- The white outer wall round a robot's electronics, and the panel for its buttons and sensors.
- Datum: robot's middle, x forward, y left, z from the floor.
- Deck: steel, 763 x 529, corners R78.5, welded in with its top at z 360.
- Tray: edge at z 226 to 232.4, 761 x 527; hide it. A scanner looks out below z 220.
- Ties: six of steel, 34 wide and 4.76 thick, welded inside the long sides at x 0 and ±228 and screwed down on the tray; they hold wall and deck.
- Rear: stop-button cup, 65 mm outside, at y 122, z 268, with four M3 fixings on a 58 mm square; 19 mm power button at y 72, z 268; M18 sensor at y -108, z 268.
- Front: M18 sensors at y ±135, z 288.
- Left: 19 mm key switch at x -270, z 310.
- Loads: a palm striking the stop button; hands on the rims.
- Edge finishing of parts over 300 mm is handwork.
- Needed: 200 a year.

The wall follows the deck's outline, so I make it as one band: a laser-cut strip of 1.52 mm DC01, rolled at four corners and closed with one weld that is ground flush. A single seam disappears under white paint, and all holes are cut while the strip is flat.

The outside is 766 x 532 with R80 corners, so the inside is the deck's own size, with no gap to drop it in: the band is closed round the deck, and its seam welded there. From z 222 to 360 it is 138 mm high: flush with the deck on top, 4 mm below the tray's underside, and clear of the scanner. The tray's edge has about 1 mm all round.

The cup's hole is 65.6 mm, for 0.6 mm of play. The others have 0.3 mm: 19.3 for button and key switch, 18.3 for the sensors. Sheet this thin holds no useful M3 thread, so the cup hangs on four clinched studs in 3 mm holes.

Both rims are broken by grinder, the price of a band this long.

The part in CadQuery (millimetres):

```python
"""Tier wall. One strip, rolled at the corners; its seam is welded and ground flush. Here z = 0 is the lower rim, 222 above the floor."""

import cadquery as cq

CORNER_X, CORNER_Y = 303, 186
TIER_R, TIER_Z, DECK_TOP = 80, 222, 360
WALL_T = 1.52
STOP_Y, POWER_Y, SONAR_REAR_Y, BUTTON_Z = 122, 72, -108, 268
SONAR_FRONT_Y, SONAR_FRONT_Z = 135, 288
POWER_D = 19
SONAR_D = 18
PANEL_PLAY = 0.3
KEY_X = -270
KEY_Z = 310
STOP_WELL = 60
STOP_WALL = 2.5
STOP_STUDS = 58


def plan(r):
    """The base's outline with corners of radius r."""
    return cq.Sketch().rect(2 * (CORNER_X + r), 2 * (CORNER_Y + r)).vertices().fillet(r)


WALL_X = CORNER_X + TIER_R
WELL_D = STOP_WELL + 2 * STOP_WALL + PANEL_PLAY

aft_holes = (
    cq.Workplane("YZ", origin=(-WALL_X, 0, -TIER_Z))
    .moveTo(STOP_Y, BUTTON_Z)
    .circle((WELL_D + PANEL_PLAY) / 2)
    .moveTo(POWER_Y, BUTTON_Z)
    .circle((POWER_D + PANEL_PLAY) / 2)
    .moveTo(SONAR_REAR_Y, BUTTON_Z)
    .circle((SONAR_D + PANEL_PLAY) / 2)
    .center(STOP_Y, BUTTON_Z)
    .rarray(STOP_STUDS, STOP_STUDS, 2, 2)
    .circle(3 / 2)
    .extrude(WALL_T)
)
fore_holes = (
    cq.Workplane("YZ", origin=(WALL_X, 0, -TIER_Z))
    .pushPoints([(SONAR_FRONT_Y, SONAR_FRONT_Z), (-SONAR_FRONT_Y, SONAR_FRONT_Z)])
    .circle((SONAR_D + PANEL_PLAY) / 2)
    .extrude(-WALL_T)
)
key_hole = (
    cq.Workplane("XZ", origin=(0, CORNER_Y + TIER_R, -TIER_Z))
    .moveTo(KEY_X, KEY_Z)
    .circle((POWER_D + PANEL_PLAY) / 2)
    .extrude(WALL_T)
)

wall = (
    cq.Workplane("XY")
    .placeSketch(plan(TIER_R))
    .extrude(DECK_TOP - TIER_Z)
    .cut(cq.Workplane("XY").placeSketch(plan(TIER_R - WALL_T)).extrude(DECK_TOP - TIER_Z))
    .cut(aft_holes)
    .cut(fore_holes)
    .cut(key_hole)
)

result = wall
```
